Inside a desk, a unit of pigeonholes and three small drawers stands on the solid cherry writing board, 22 mm thick, between sides 1,026 mm apart; this is its floor, on which the drawers slide. Four upright boards, each 10 mm thick, stand on it with their middles at x = ±169.2 and ±507.5 from the centre, and a 4 mm back is glued behind them, 215 mm from the unit's front. The unit slides in whole from the front, must be fastened down from inside the empty drawer bays, and has 6 mm behind it for the seasonal swelling of writing board and unit. It bears only papers and pens, and 40 are made a year.

Because the writing board supports it everywhere, the floor can be thin: 10 mm cherry, 1,025 x 215, which leaves 0.5 mm at each end for sliding the unit in. Its grain runs from side to side like the writing board's, so both swell the same way.

Four housings, 10.2 mm wide and 3 deep, locate the uprights and give the glue a shoulder; the outer two are open at the board's ends. They leave 7 mm of wood. In the middle of each drawer bay is one countersunk hole for a 3 x 25 screw, whose head stays below the drawer's path and whose tip goes 15 mm into the writing board. All three are 25 mm from the front edge, so the rest of the unit is free to grow toward the back. The housings and holes are routed from the upper face.

The part in OpenSCAD (millimetres):

```openscad
// Gallery bottom.

$fn = 96;

FIT = 0.1; // play on each side of a glued joint
WIDTH = 1070;
BOARD = 22;
WALL = WIDTH / 2 - BOARD;
SLIDE = 0.5;
THIN = 10;
DADO = 3;
GALLERY_W = 2 * (WALL - SLIDE);
GALLERY_D = 215;
GALLERY_X = (GALLERY_W - THIN) / 2;
BAY_W = 2 * GALLERY_X / 3;
BAY_XS = [for (k = [-1, 0, 1]) k * BAY_W];
WALL_XS = [for (k = [-3, -1, 1, 3]) k * BAY_W / 2];
GALLERY_SCREWS = [for (x = BAY_XS) [x, 25]];
GALLERY_SCREW = [3, 25];

eps = 0.01;

// Through hole with a 90 degree countersink, its mouth at z = THIN.
module csk_hole(d, csk_d) {
    r = csk_d / 2;
    translate([0, 0, -eps])
        cylinder(d = d, h = THIN + 2 * eps);
    translate([0, 0, THIN - r])
        cylinder(r1 = 0, r2 = r + eps, h = r + eps);
}

module bottom() {
    difference() {
        translate([-GALLERY_W / 2, 0, 0])
            cube([GALLERY_W, GALLERY_D, THIN]);

        for (x = WALL_XS)
            translate([x - THIN / 2 - FIT, -eps, THIN - DADO])
                cube([THIN + 2 * FIT, GALLERY_D + 2 * eps, DADO + eps]);

        for (p = GALLERY_SCREWS)
            translate(p)
                csk_hole(GALLERY_SCREW[0] + 0.5, 2 * (GALLERY_SCREW[0] + 0.1));
    }
}

bottom();
```
